A small cleaning robot needs a lid over its dust bin, opened by hand every few days; 100,000 a year. With x rearward, y left and z down from the centre of the robot's top face, it lies flush in a recess 4.3 mm deep, of R80.4 about x 22, whose rear edge is at x 61.3. Behind that edge the shell is cut through for the hinge, from y 7.7 to 40.3 on each side and back to x 69.9. The lid swings through 100° on two steel pins, 2 mm thick and 16 mm long, on the axis x 66, z 3.25, which stand in cradles from y ±40 outward; a 6 × 2 mm magnet in the shell at x −42, its face at z 4.3, holds it shut against a finger's pull of 3.5 N under the front edge, and when shut it must press the bin, whose top is also at z 4.3, onto gaskets at x −15.15 and 42.65, which takes about 2 N at the magnet.

The lid is a visible cover with hinge and magnet seat in one piece, so I mould it in ABS. The skin is 2.2 mm with a 1.6 mm rim. Ribs 1.2 mm thick fill the depth to z 4.3, where they meet the bin. Two of them run across, directly over the gaskets, and put the force where the seal needs it.

A second 6 × 2 mm magnet sits in a round boss at x −42, face to face with the shell's. The underside of the rim has a 0.4 mm chamfer, so that it does not ride on a rounded corner of the recess.

Two knuckles, from y 8 to 40 on each side, carry the pins in 1.97 mm holes 8 mm deep: a light press, and half of each pin stays out for its cradle. Two slides core these holes. Three pockets in each knuckle, from below up to z 2.2, keep the plastic from gathering in thick lumps, except at the ends of the first. The second ends at y 30.5, 1.5 mm short of the pin's hole; the third lies ahead of the hole, at x 61 to 63.5 and y 32 to 38.5, and leaves 1.5 mm of wall to it. With two pockets only, the second ending at y 28.5, the plastic from there to y 40 is 4.3 mm thick or more ahead of each hole, about twice the skin, and can leave a sink mark on the visible top. The first pocket, from y 11 to 18, still leaves 3 mm of plastic at the knuckle's inner end and a web of 3.5 mm before the second, 1.6 times the skin, which can leave a fainter mark. Before the mould is cut, it should run from y 9.5 to 20, which leaves 1.5 mm at either end; the model below doesn't have this yet.

The model, in CadQuery:

```python
"""Lid."""

import math
import cadquery as cq

WALL, THIN, RIB = 2.2, 1.6, 1.2
DRAFT = 1
LEAST = 0.6
PIN_D = 2
LID_X = 22
LID_R = 80
LID_REAR = 60
LID_DEPTH = 4.3
HINGE = (66, 3.25)
KNUCKLE = (8, 40)
HINGE_PIN_L, LID_RIBS, LID_EDGE = 16, 9, 0.4  # ISO 8734; ribs to each knuckle; chamfer under the rim
MAGNET_X, MAGNET = -42, (6, 2)  # the pair holds 6 N; gaskets, bin and lid ask 2 N of it, and 3.5 N at the lid's edge opens it
PORT_XS = (-15.15, 42.65)


def lid_plan(inset, z):
    r, x = LID_R - inset, LID_REAR - inset
    half = math.sqrt(r * r - (x - LID_X) ** 2)
    return (
        cq.Workplane("XY", origin=(0, 0, z))
        .moveTo(x, -half)
        .lineTo(x, half)
        .threePointArc((LID_X - r, 0), (x, -half))
        .close()
    )


hx, hz = HINGE
lid = lid_plan(0, LID_DEPTH).extrude(-LID_DEPTH, taper=DRAFT)
lid = lid.faces(">Z").edges().chamfer(LID_EDGE)  # clears the round corner of its recess
lid = lid.cut(lid_plan(THIN, LID_DEPTH + 0.1).extrude(WALL - LID_DEPTH - 0.1, taper=DRAFT))

rib_z, rib_h = WALL - 0.5, LID_DEPTH - WALL + 0.5
ribs = [KNUCKLE[0] + RIB + k * (KNUCKLE[1] - KNUCKLE[0] - 2 * RIB) / (LID_RIBS - 1) for k in range(LID_RIBS)]  # they also press the bin onto its gaskets
for y in ribs:
    front = LID_X - math.sqrt((LID_R - 1) ** 2 - y * y)
    rib = cq.Workplane("XY").box(LID_REAR - 1 - front, RIB, rib_h, centered=(False, True, False))
    lid = lid.union(rib.translate((front, y, rib_z))).union(rib.translate((front, -y, rib_z)))
for x in PORT_XS:
    lid = lid.union(cq.Workplane("XY", origin=(x, 0, rib_z)).rect(RIB, 2 * ribs[-1]).extrude(rib_h))

# magnet boss, and its hole with a lead-in chamfer at the mouth
lid = lid.union(
    cq.Workplane("XY", origin=(MAGNET_X, 0, rib_z)).circle((MAGNET[0] + 2.6) / 2).extrude(rib_h, taper=LEAST)
)
magnet_r, lead = (MAGNET[0] + 0.1) / 2, 0.3
lid = lid.cut(
    cq.Workplane("XZ", origin=(MAGNET_X, 0, 0))
    .polyline([
        (0, LID_DEPTH),
        (magnet_r + lead, LID_DEPTH),
        (magnet_r, LID_DEPTH - lead),
        (magnet_r, LID_DEPTH - MAGNET[1]),
        (0, LID_DEPTH - MAGNET[1]),
    ])
    .close()
    .revolve(360, (0, 0, 0), (0, 1, 0))
)

knuckle = (
    cq.Workplane("XZ", origin=(0, KNUCKLE[0], 0))
    .moveTo(LID_REAR - 1, 0)
    .lineTo(hx, 0)
    .threePointArc((hx + hz, hz), (hx, 2 * hz))
    .lineTo(hx - hz, LID_DEPTH)
    .lineTo(LID_REAR - 1, LID_DEPTH)
    .close()
    .extrude(KNUCKLE[0] - KNUCKLE[1])
)
knuckle = knuckle.cut(
    cq.Workplane("XZ", origin=(hx, KNUCKLE[1], hz)).circle((PIN_D - 0.03) / 2).extrude(HINGE_PIN_L / 2)
)
hole_end = KNUCKLE[1] - HINGE_PIN_L / 2
pockets = [(hx + 1.5, KNUCKLE[0] + 3, KNUCKLE[0] + 10), (hx + 1.5, KNUCKLE[0] + 13.5, hole_end - 1.5), (hx - 2.5, hole_end, KNUCKLE[1] - 1.5)]  # rear, ends; the last lies ahead of the pin's hole
for x, y0, y1 in pockets:
    outline = cq.Sketch().rect(x - LID_REAR - 1, y1 - y0).vertices().fillet(1)
    knuckle = knuckle.cut(
        cq.Workplane("XY", origin=((LID_REAR + 1 + x) / 2, (y0 + y1) / 2, 2 * hz))
        .placeSketch(outline)
        .extrude(WALL - 2 * hz, taper=DRAFT)
    )

result = lid.union(knuckle).union(knuckle.mirror("XZ"))
```
